Eight idler wheels press the lower run of a robot's rubber tracks to the ground, which makes 800 a year. Each turns on a 7.96 mm stainless pin between two rails 43 mm apart and rolls on the tips of the belt's teeth, 17.1 mm below the pin's axis. A row of guide lugs, 10 mm wide and 6 mm high, stands on those teeth along the middle. The wheel carries 55 N at about 1,000 rpm, and 210 N at a crawl on the edge of a stair, in mud and without grease, and in a hard landing its top strikes an aluminium plate.

The wheel must run dry on its pin and let the lugs through. Acetal does both without a bearing or bush, and turns from bar in one piece. Pressure on the bore is 55 / (8 × 42.4) = 0.16 MPa and the sliding speed 0.42 m/s. Their product, 0.07 MPa·m/s, is about two thirds of the 0.1 or so that plain acetal bears dry at room temperature, so full speed leaves only a modest margin, and less on a hot day. On a stair the pressure rises to 0.6 MPa, at a crawl. Wear in grit remains to be tested, and so does the heat in the bore on a long run at full speed in air of 50 °C, the warmest that the robot must bear.

Two rims, 35 mm across and 12 mm wide, roll on either side of the lugs and sink 0.4 mm into the rubber. Between them a waist of 20 mm leaves a groove 12 mm wide and 7.5 mm deep: 1 mm beside each lug and 1.1 mm above it. The rims so keep the belt in line.

Bosses of 14 mm reach out to a length of 42.4 mm, which gives 0.3 mm to each rail and keeps the rims off the rails. The bore is 8.1 mm. The wheel is symmetrical, so it can't be fitted the wrong way round.

CAD program (CadQuery, mm):

```python
"""Road wheel."""

import cadquery as cq

ROAD_WHEEL_D = 35
ROAD_WAIST_D, ROAD_BOSS_D, ROAD_PLAY = 20, 14, 0.3
PIN_D = 8
BOGIE_INSIDE = 43
DISC_T = 12
WHEEL_W = 3 * DISC_T
LEAD_IN = 0.5

end, rim, gap = BOGIE_INSIDE / 2 - ROAD_PLAY, WHEEL_W / 2, DISC_T / 2
half = [
    (ROAD_WAIST_D / 2, gap),
    (ROAD_WHEEL_D / 2, gap),
    (ROAD_WHEEL_D / 2, rim - 1),
    (ROAD_WHEEL_D / 2 - 1, rim),
    (ROAD_BOSS_D / 2, rim),
    (ROAD_BOSS_D / 2, end - LEAD_IN),
    (ROAD_BOSS_D / 2 - LEAD_IN, end),
    ((PIN_D + 0.1) / 2, end),
]
wheel = (
    cq.Workplane("XZ")
    .polyline(half + [(r, -z) for r, z in half[::-1]])
    .close()
    .revolve(360, (0, 0), (0, 1))
)

result = wheel
```
